- A robot's motor control board has to be mounted on the back of its upright frame.
- Datum: the board's centre; x sideways, z up.
- Board: 130 mm wide, 100 mm high, with 3.2 mm holes at (±60, ±45). Its soldered side needs 6 mm of air.
- Frame: two tubes, each 20 mm wide with 4 mm corner radii, centred at x = ±40, with M4 threads in their rear faces at z = ±64.
- Plugs are pushed onto the board by hand, with up to 40 N at a corner.
- For service, board and mount should come off together.
- Dry and indoors, inside the chest. 300 a year.

The board's holes lie 10 mm outside the tubes, so it can't be screwed to the frame directly. A flat plate bridges the difference.

It is 2 mm aluminium, 140 × 148 mm. A 40 N push on a corner acts 19 mm beyond the flat of the tube's face, which ends at x = 46; on a strip 30 mm wide that is 760 / 20 = 38 MPa, so no folded edge is needed.

The four 4.5 mm holes for the frame's screws are at z = ±64, 14 mm beyond the board's edge. A driver reaches them with the board in place, and the tray comes off as a unit.

At the board's holes, press-in standoffs 8 mm long, 2 mm of it in the sheet, give the 6 mm of air behind it. Their 4.2 mm holes are drilled after laser cutting, for a close press fit. The rest is one plain cut, with 6 mm corners.

CAD program (build123d, mm):

```python
"""Board tray, drawn flat: y is up, z = 0 lies against the tubes, and the board stands on the +z side."""

from build123d import *

TUBE_X = 40
MOTION_BOARD = (130, 100)
MOTION_HOLES = (60, 45)
MOTION_TRAY_HOLES = 64
CLEAR = {3: 3.4, 4: 4.5, 5: 5.5, 6: 6.6, 8: 9}
STANDOFF_HOLE = 4.2


def corners(a, b):
    return [(a, b), (-a, b), (-a, -b), (a, -b)]


def drilled(*patterns):
    """Circles to take out of a plate, from (diameter, spots) pairs."""
    return [Face(Wire.make_circle(d / 2, Plane((x, y, 0)))) for d, spots in patterns for x, y in spots]


def plate(width, length, radius, thickness, *patterns):
    with BuildPart() as flat:
        with BuildSketch():
            RectangleRounded(width, length, radius)
            if patterns:
                add(drilled(*patterns), mode=Mode.SUBTRACT)
        extrude(amount=thickness)
    return flat.part


result = plate(MOTION_BOARD[0] + 10, 2 * MOTION_TRAY_HOLES + 20, 6, 2, (CLEAR[4], corners(TUBE_X, MOTION_TRAY_HOLES)), (STANDOFF_HOLE, corners(*MOTION_HOLES)))
```
